The rod carries the force of a flat air cylinder from its aluminium piston to the customer's tool, sliding 15.5 mm at up to 500 mm/s through a bronze bush of 20.02 bore and a nitrile lip seal for a 20 mm rod. Measured from the tip at z = 0, the tool needs an M10 internal thread 15 deep and 18 mm spanner flats 6 long, parallel to the oval piston's flat sides, and the piston's near face lies at z = 59.5, with a 14 mm H7 bore 13 long that opens by 1.5 a side at its far end, into a well 21 across. The joint is permanent and airtight, and takes 1,369 N of push from the air, 4 kN either way when a load lands and 1.25 N m of torque; 3,000 are made a year.

C45 bar is turned, ground and hard chromed, because the bush and lip seal need a hard, smooth surface. The ground diameter is 19.92; chrome brings it to 19.96, which leaves 0.06 in the bush. The tail is masked from the chrome, which would crack in the flaring and raise the press fit from 0.02 to 0.06.

Push passes through the shoulder at z = 59.5. Behind it the tail is 14.02, a 0.02 press fit that resists the torque. A thread would end at no set angle, so the tail is flared into the piston's countersink instead. Its end is hollowed 10 across and 2.5 deep, leaving a 2 mm lip that a riveter can roll outward. The flare seats on π/4 × (17² − 14²) = 73 mm², so 4 kN gives 55 MPa. Sealant on the tail makes the joint airtight.

At the tip, the two flats are milled just under 1 mm deep and run out in a bevel. A 1 mm chamfer leads the tip through the seal, and at assembly a cap that fills out the flats, no wider than the rod, keeps their edges off the seal's lips.

CAD program (CadQuery, mm):

```python
"""Rod. The tip is z = 0. Before it is flared, the tail's hollow end is straight and holds the same metal."""

import math
import cadquery as cq

STROKE = 15
TRAVEL = STROKE + 0.5
M10 = (10, 1.5, 8.5)
RUN_OUT = 2.5  # drilled beyond a blind thread
DRILL_POINT = 140
LEAD_IN = 0.5
EDGE = 0.4
COVER_L = 24
RECESS_DEPTH = 3.5
ROD_D = 20
PAD_H = 4.5
PAD_PROUD = PAD_H - RECESS_DEPTH
TAIL_D, TAIL_L, FLARE = 14, 13, 1.5
ROD_OUT = 19
ROD_PLAY = 0.08  # the chrome brings the rod to 19.96 (f8), which leaves 0.06 in the pressed bush
TAIL_PRESS = 0.02  # r6 in a reamed H7 bore; it holds 19 N m, where the rod is allowed 1.25
HOLLOW_D, HOLLOW_DEPTH = 10, 2.5  # leaves a lip of 2 on the tail, which an orbital riveter rolls outward
FLATS_AF, FLATS_L = 18, 6
TIP_CHAMFER = 1
TIP_DEPTH = 15
PISTON_AT = COVER_L + PAD_PROUD + TRAVEL
ROD_L = ROD_OUT + PISTON_AT


def point_length(d):
    return d / 2 / math.tan(math.radians(DRILL_POINT / 2))


def tapped_hole(thread, depth):
    """Half section of a blind thread, with its lead-in and the drilled run-out."""
    r, core = thread[0] / 2, thread[2] / 2
    floor = depth + RUN_OUT
    return [(0, 0), (r + LEAD_IN, 0), (r, LEAD_IN), (r, depth), (core, depth), (core, floor),
            (0, floor + point_length(2 * core))]


def tail_spare():
    """Length of tail that goes into the flare."""
    r, hollow = TAIL_D / 2, HOLLOW_D / 2
    return (FLARE**2 * (r - hollow) + EDGE**2 * r) / (r**2 - hollow**2)


flared = True

r, tail, hollow, end = (ROD_D - ROD_PLAY) / 2, (TAIL_D + TAIL_PRESS) / 2, HOLLOW_D / 2, ROD_L + TAIL_L
if flared:
    tail_end = [(tail, end - FLARE), (tail + FLARE, end), (hollow + FLARE, end), (hollow, end - FLARE)]
else:
    tail_end = [(tail, end + tail_spare() - EDGE), (tail - EDGE, end + tail_spare()), (hollow, end + tail_spare())]
tail_end += [(hollow, end - HOLLOW_DEPTH), (0, end - HOLLOW_DEPTH - point_length(HOLLOW_D))]
rod = (
    cq.Workplane("XZ")
    .polyline([(0, 0), (r - TIP_CHAMFER, 0), (r, TIP_CHAMFER), (r, ROD_L - EDGE), (r - EDGE, ROD_L), (tail, ROD_L), *tail_end])
    .close()
    .revolve(360, (0, 0, 0), (0, 1, 0))
)

# Spanner flats with a bevelled run-out
flat, rise = FLATS_AF / 2, ROD_D - FLATS_AF
flats = (
    cq.Workplane("YZ")
    .polyline([(flat, 0), (flat + rise, 0), (flat + rise, FLATS_L + rise), (flat, FLATS_L)])
    .close()
    .extrude(r, both=True)
)
rod = rod.cut(flats).cut(flats.mirror("XZ"))

# M10 thread for the tool
thread = (
    cq.Workplane("XZ")
    .polyline(tapped_hole(M10, TIP_DEPTH))
    .close()
    .revolve(360, (0, 0, 0), (0, 1, 0))
)
rod = rod.cut(thread)

result = rod
```
